- The right hand of a classroom humanoid: it should read as a hand when it waves, and needn't grip.
- Datum: the wrist axis at the hand's top face; x toward the robot's left, so inboard; y back, z up, in mm.
- A two-armed servo horn fills z = −0.1 to −3.8, arms fore and aft, 17.2 over the tips. Two screws, 6 from the axis, reach 3.5 below it.
- The horn's centre screw, head 3.8 across, is driven from below with the hand in place.
- The forearm ends at z = 9.2, but its servo's case hangs down to z = 4.4 and the gear covers to z = 0.4. The hand turns 90° each way.
- With the arm hanging, the thigh's outer side is 17 inboard of the axis, from about z = −32 down.
- It carries 10 g tied on. Its own mass acts at the arm's far end, so it should be light.
- 100 a year, indoors.

A screwdriver has to reach the wrist's centre screw from below, so the palm can't hang under the axis. I set it outboard, from 5.2 to 10.4 mm off the axis, and the driver passes beside it.

The hand is filament-printed in PLA, lying on its back in fine layers. These run along the fingers, which would snap easily if printed upright.

A cuff 8.4 mm high holds the horn in a 3.8 mm pocket. The 4.6 mm below takes screws that need 3.5.

The palm widens to 34 mm and carries four fingers of different lengths and a thumb. The longest finger ends 59 mm below the wrist. Cells in the palm run on into three fingers and leave skins of 1 mm, or 0.8 along the corners of the fingers' cells and 0.65 at their ends.

The thumb reaches 22 mm forward of the axis. Turned inboard beside a hanging arm, it meets the thigh about 20° before the end, so the arm must first be moved clear.

The part in build123d (millimetres):

```python
"""Right hand."""

from functools import cache
from build123d import *

CASE_UP = 6.8
BOSS_H = 4
SPLINE_H = 3
SPLINE_TOP = CASE_UP + BOSS_H + SPLINE_H
HORN_HUB_D = 7.2
HORN_CAP = 1.2
HORN_ROOT_W = 6.9
HORN_TIP_W = 4
HORN_LONG = 16
HORN_CLIP = 8.6
HORN_TOP = SPLINE_TOP + HORN_CAP
HORN_SCREW_R = 6  # the holes in a horn's arms that are opened to a pilot's size
HORN_HOLES = (-HORN_SCREW_R, HORN_SCREW_R)
HORN_PILOT_D = 1.3
HORN_PILOT_L = 4
PILOT_POINT = 0.5
HEAD_BORE_D = 4.6
LEAD_IN = 0.4
LINK_GAP = 0.4  # between the gear cover and the driven link
LINK_FACE = CASE_UP + BOSS_H + LINK_GAP  # the hand's top face, from the face of the servo's ears that bears on the forearm
POCKET_DEPTH = HORN_TOP - LINK_FACE
HORN_CLEAR = 0.25
SLOT_W = HORN_TIP_W + 2 * HORN_CLEAR
SLOT_L = HORN_CLIP + 0.4  # how far the pocket's tapered part runs from the axis
THROUGH = 60  # a cut that runs right out of its piece
RIB = 1.4
CUFF_X, CUFF_D, CUFF_H = (-4.8, 10.4), 17.8, 8.4
PALM_T, PALM_Y, PALM_NARROW, PALM_WIDE, PALM_MID, PALM_LOW = 5.2, -1, 16, 34, -26, -40.5
FINGER_RX, FINGER_RY, FINGER_TIP = 2.8, 4.1, 5.5
FINGERS = [(-9.4, -55.6), (-1.6, -58.9), (6.2, -54), (12.4, -47.2)]  # across, and tip
THUMB_AT, THUMB_L, THUMB_ANGLE = (-14, -24), 13.5, 35
PALM_SKIN, PALM_CELL_TOP, FINGER_CELL_W = 1, -11.5, 3.8
LOW = (Align.CENTER, Align.CENTER, Align.MIN)
X, Y, Z = Vector(1, 0, 0), Vector(0, 1, 0), Vector(0, 0, 1)


def facing(at, shaft, lead):
    """The place of a servo or of a horn pocket: its z along the shaft, its x toward the case's short end."""
    return Plane(origin=at, x_dir=lead, z_dir=shaft).location


def block(x, y, z, mode=Mode.ADD):
    """A box between two values on each axis."""
    with Locations((sum(x) / 2, sum(y) / 2, sum(z) / 2)):
        Box(abs(x[1] - x[0]), abs(y[1] - y[0]), abs(z[1] - z[0]), mode=mode)


def both(half):
    return (-half, half)


def mirrored(piece):
    with BuildPart() as other:
        add(mirror(piece, about=Plane.YZ, mode=Mode.PRIVATE))
    return other.part


def long_arms(back, ahead, clear=0):
    """The corners of a horn's tapered arms, from so far behind its axis to so far ahead."""
    half = lambda r: (HORN_ROOT_W - (HORN_ROOT_W - HORN_TIP_W) * abs(r) / (HORN_LONG - HORN_TIP_W / 2)) / 2 + clear
    flank = [(r, -half(r)) for r in sorted({-back, 0, ahead})]
    return flank + [(r, -y) for r, y in reversed(flank)]


@cache
def horn_pocket(back, ahead, across, bore=THROUGH):
    """The pocket of a clipped horn, with a slot along its long arms and one across if asked for, as here, though this horn has no short arms, the pilots of its two screws,
    and the way to the centre screw, whose head bears on the horn."""
    hub = HORN_HUB_D / 2 + HORN_CLEAR
    with BuildPart() as pocket:
        with BuildSketch():
            Polygon(*long_arms(SLOT_L, SLOT_L, HORN_CLEAR), align=None)
            Circle(hub)
            with Locations(((ahead - back) / 2, 0)):
                Rectangle(back + ahead, SLOT_W)
            if across:
                Rectangle(SLOT_W, 2 * across)
        extrude(amount=POCKET_DEPTH)
        Cone(hub + LEAD_IN, hub, LEAD_IN, align=LOW)
        Cylinder(HEAD_BORE_D / 2, POCKET_DEPTH + bore, align=LOW)
        with Locations(*[(r, 0, POCKET_DEPTH) for r in HORN_HOLES]):
            Cylinder(HORN_PILOT_D / 2, HORN_PILOT_L - PILOT_POINT, align=LOW)
            with Locations((0, 0, HORN_PILOT_L - PILOT_POINT)):
                Cone(HORN_PILOT_D / 2, HORN_PILOT_D / 2 - PILOT_POINT, PILOT_POINT, align=LOW)
    return pocket.part


@cache
def bullet(rx, ry, height):
    """A paraboloid that stands on an ellipse."""
    with BuildPart() as dome:
        with BuildSketch(Plane.XZ):
            with BuildLine():
                Bezier((rx, 0), (rx / 2, height), (0, height))
                Polyline((0, height), (0, 0), (rx, 0))
            make_face()
        revolve(axis=Axis.Z, revolution_arc=360)
        if ry != rx:
            scale(by=(1, ry / rx, 1))
    return dome.part


@cache
def make_left_hand():
    mid = CUFF_X[1] - PALM_T / 2
    with BuildPart() as hand:
        for y, tip in FINGERS:
            with BuildSketch(Plane(origin=(mid, y, PALM_MID - 2))):
                Ellipse(FINGER_RX, FINGER_RY)
            extrude(amount=tip + FINGER_TIP - PALM_MID + 2)
            with Locations(Location((mid, y, tip + FINGER_TIP), (180, 0, 0))):
                add(bullet(FINGER_RX - 0.1, FINGER_RY - 0.3, FINGER_TIP))
        with Locations(Location((mid, *THUMB_AT), (180 - THUMB_ANGLE, 0, 0))):
            add(bullet(FINGER_RX, FINGER_RY, THUMB_L))
        block((mid - PALM_T / 2, CUFF_X[1]), both(THROUGH), (-2 * THROUGH, 0), Mode.INTERSECT)
        with BuildSketch(Plane(origin=(CUFF_X[1], PALM_Y, 0), x_dir=Y, z_dir=X)) as palm:
            Polygon((0, PALM_LOW), (PALM_NARROW / 2, PALM_LOW), (PALM_WIDE / 2, PALM_MID), (PALM_NARROW / 2 - 0.2, -CUFF_H), (0, -CUFF_H), align=None)
            mirror(about=Plane.YZ)
        extrude(amount=-PALM_T)
        block(CUFF_X, both(CUFF_D / 2), (-CUFF_H, 0))
        with Locations(facing((0, 0, 0), -Z, Y)):
            add(horn_pocket(THROUGH, THROUGH, THROUGH, CUFF_H), mode=Mode.SUBTRACT)
        # cells run from the palm into the long fingers, with ribs in line with the grooves between them
        with BuildSketch(Plane(origin=(CUFF_X[1] - PALM_SKIN, PALM_Y, 0), x_dir=Y, z_dir=X)):
            add(palm.sketch_local)
            offset(amount=-RIB, kind=Kind.INTERSECTION)
            for y, tip in FINGERS[:3]:
                with Locations((y - PALM_Y, PALM_MID)):
                    Rectangle(FINGER_CELL_W, PALM_MID - tip - FINGER_TIP, align=(Align.CENTER, Align.MAX))
            Rectangle(PALM_WIDE, -2 * PALM_CELL_TOP, mode=Mode.SUBTRACT)
            with Locations(*[((a[0] + b[0]) / 2 - PALM_Y, PALM_MID) for a, b in zip(FINGERS, FINGERS[1:3])]):
                Rectangle(RIB, THROUGH, mode=Mode.SUBTRACT)
        extrude(amount=2 * PALM_SKIN - PALM_T, mode=Mode.SUBTRACT)
    return hand.part


@cache
def make_right_hand():
    return mirrored(make_left_hand())


result = make_right_hand()
```
